When a 6-position plug sits in a crimping tool's nest, the end that stands out of the front face can lift off the nest's floor, and this part has to keep it down against a few newtons from the fingers. Taking a tapped M2.5 hole in the front face as datum, the plug's upper face runs 3.1 mm to one side of it, with the plug's near edge 3.4 mm inboard; a cover plate's edge lies 3.8 mm to the other side, and the frame's outer side passes 3.2 mm outboard, slanting away by 1 in 6 toward the cover. The tool is kept in a van, and 50,000 are made a year.

The load is light and the part small, so it is a blanked and bent tab of 1 mm DC01, blackened against damp.

It is 6 mm wide, centred on the hole. One edge therefore stands 3.0 mm toward the plug, 0.1 mm above its upper face, and the other clears the cover plate by 0.8 mm. It reaches 4.6 mm inboard, which overlaps the plug by 1.2 mm.

A 2.7 mm hole takes the screw. The outer end bends down over the frame's side with a 0.5 mm inner radius. This flange lies 4.1 mm from the hole, clear of the slanting side, so it limits turning only roughly. Against a lifting plug it is the screw's clamping that holds the tab.

The model, in FreeCAD:

```python
"""Guide tab. Keeps a 6P plug on its nest floor."""

import math

import FreeCAD as App
import Part
from FreeCAD import Vector

TAB_T, TAB_W, TAB_BEND, TAB_HOLE = 1, 6, 0.5, 2.7
TAB_LINE = [(4.6, 0.5), (-4.6, 0.5), (-4.6, -2.5)]  # its flange hooks over the frame's side


def bent(line, thickness, radius):
    """Section of a strip that is bent along its middle line."""
    (y_end, z), (y, _), (_, z_end) = line
    half = thickness / 2
    outer = radius + thickness
    yc, zc = y - half + outer, z + half - outer  # centre of the bend
    diag = math.sqrt(0.5)

    top = Part.makePolygon([Vector(0, y_end, z + half), Vector(0, yc, z + half)])
    outer_arc = Part.Arc(
        Vector(0, yc, z + half),
        Vector(0, yc - outer * diag, zc + outer * diag),
        Vector(0, y - half, zc),
    ).toShape()
    flange = Part.makePolygon([
        Vector(0, y - half, zc),
        Vector(0, y - half, z_end),
        Vector(0, y + half, z_end),
        Vector(0, y + half, zc),
    ])
    inner_arc = Part.Arc(
        Vector(0, y + half, zc),
        Vector(0, yc - radius * diag, zc + radius * diag),
        Vector(0, yc, z - half),
    ).toShape()
    bottom = Part.makePolygon([
        Vector(0, yc, z - half),
        Vector(0, y_end, z - half),
        Vector(0, y_end, z + half),
    ])
    edges = top.Edges + [outer_arc] + flange.Edges + [inner_arc] + bottom.Edges
    return Part.Face(Part.Wire(edges))


section = bent(TAB_LINE, TAB_T, TAB_BEND)
section.translate(Vector(-TAB_W / 2, 0, 0))
tab = section.extrude(Vector(TAB_W, 0, 0))
tab = tab.cut(Part.makeCylinder(TAB_HOLE / 2, TAB_T + 2, Vector(0, 0, -1)))

result = tab
Part.show(result)
```
